- The lower, sliding half of a dispenser's intake tube, which lets one dispenser suit bottles of different depth.
- Datum: the bottle's rim; depths are measured down from it.
- Bottle floors: 170 to 235 mm deep.
- Fixed tube: 8 mm outside, its lower end 138.5 mm deep. The extension slides over it.
- Seal: a gland with a 9.8 mm bore is pressed 12 mm over the extension's upper end. In the highest position that end is 13.5 mm deep.
- The intake must stay open even when it stands on the floor.
- Acids and solvents inside and out; light suction; steam at 121 °C.
- 20,000 a year.

Everything here can be done with a length of extruded FEP tube, sawn at both ends. It resists the liquids and needs no tool of its own.

The outside is 10 mm, which the 9.8 mm gland grips. A 0.8 mm wall leaves an 8.4 mm bore, sliding over the fixed tube with 0.2 mm clear all round, or about 0.1 mm where the gland squeezes it; the gland does the sealing.

The length is 135 mm on the axis. Pushed right up, the tip is 151 mm deep, short enough for the shallow bottle. Drawn out to 235 mm, it still overlaps the fixed tube by 41 mm, which keeps it straight.

The lower end is sawn at 30° to square. A square end could sit flat on the floor and close itself. This one touches only at its point and stays open by up to 5.8 mm on the other side.

The model, in FreeCAD:

```python
"""Intake extension. Slides on the intake tube; the slanted end cannot seal on the bottle's floor.

Origin on the upper end, z up; pushed right up, this lies 13.5 mm below the bottle's rim.
"""

import FreeCAD as App
import Part
from FreeCAD import Vector

SUCTION_L = 135
EXTENSION_D = 10
EXTENSION_WALL = 0.8
EXTENSION_CUT = 30

length = SUCTION_L + EXTENSION_D
bottom = Vector(0, 0, -length)
tube = Part.makeCylinder(EXTENSION_D / 2, length, bottom)
tube = tube.cut(Part.makeCylinder(EXTENSION_D / 2 - EXTENSION_WALL, length, bottom))

# Everything below the slanted end
waste = Part.makeBox(
    4 * EXTENSION_D, 4 * EXTENSION_D, 2 * EXTENSION_D,
    Vector(-2 * EXTENSION_D, -2 * EXTENSION_D, -2 * EXTENSION_D),
)
waste.rotate(Vector(0, 0, 0), Vector(0, 1, 0), -EXTENSION_CUT)
waste.translate(Vector(0, 0, -SUCTION_L))

result = tube.cut(waste)
Part.show(result)
```
